Two wheels squeeze the web of an I-beam from both sides and pull a 131 kg robot up an 18° slope. Please design the tread for them.

- Hub: steel rim, 145 across and 56 wide, upright axis, 75 rpm at full speed. The robot must reach 0.6 m/s.
- Load: 1,540 N against the web at all times, with up to 375 N of pull.
- Web: flat over 68 mm of height, then a 6.5 mm root radius at each flange. The wheel's middle runs at mid-height, but in vertical bends it shifts by up to 8.3 mm either way.
- Alignment: the axis can lean 0.004 rad from the web.

The rail is painted, and often wet and dusty. It hangs in a mine, where there can be firedamp. 200 a year.

Speed sets the diameter: at 75 rpm, 160 mm gives 0.63 m/s. That leaves 7.5 mm of tread on the hub. I take polyurethane of 92 Shore A, moulded on the rim, for grip on paint under a constant 1,540 N. The plain grade charges as it rolls, and a spark could light firedamp. So the tread is of a static-dissipative grade, with under 1 gigaohm from its face to the hub.

A leaning axis would put a straight tread on one edge. So the middle stands 0.2 mm over the edges, on an arc of about 1.56 m radius. A lean of 0.004 rad then moves the contact only 6 mm from the middle.

The tread takes the hub's full 56 mm. In the tightest bend its edge would run about 2 mm past the flat part of the web, into the root radius. The 3 mm chamfers at both edges keep it clear.

The part in CadQuery (millimetres):

```python
"""Drive tyre. Crowned, so that the 0.004 rad of camber left under the clamp force does not put it on an edge.
Moulded on the hub in static-dissipative polyurethane of 92 Shore A, with under 1 gigaohm from its face to the hub."""

import cadquery as cq

DRIVE_D = 160
DRIVE_W = 56
DRIVE_HUB_D = 145
DRIVE_CROWN = 0.2  # the tread's middle stands this much over its edges

hub, rim, edge = DRIVE_HUB_D / 2, DRIVE_D / 2 - DRIVE_CROWN, 3
ring = (
    cq.Workplane("XZ")
    .moveTo(rim, edge)
    .lineTo(rim - edge, 0)
    .lineTo(hub, 0)
    .lineTo(hub, DRIVE_W)
    .lineTo(rim - edge, DRIVE_W)
    .lineTo(rim, DRIVE_W - edge)
    .threePointArc((DRIVE_D / 2, DRIVE_W / 2), (rim, edge))
    .close()
    .revolve(360, (0, 0, 0), (0, 1, 0))
)

result = ring
```
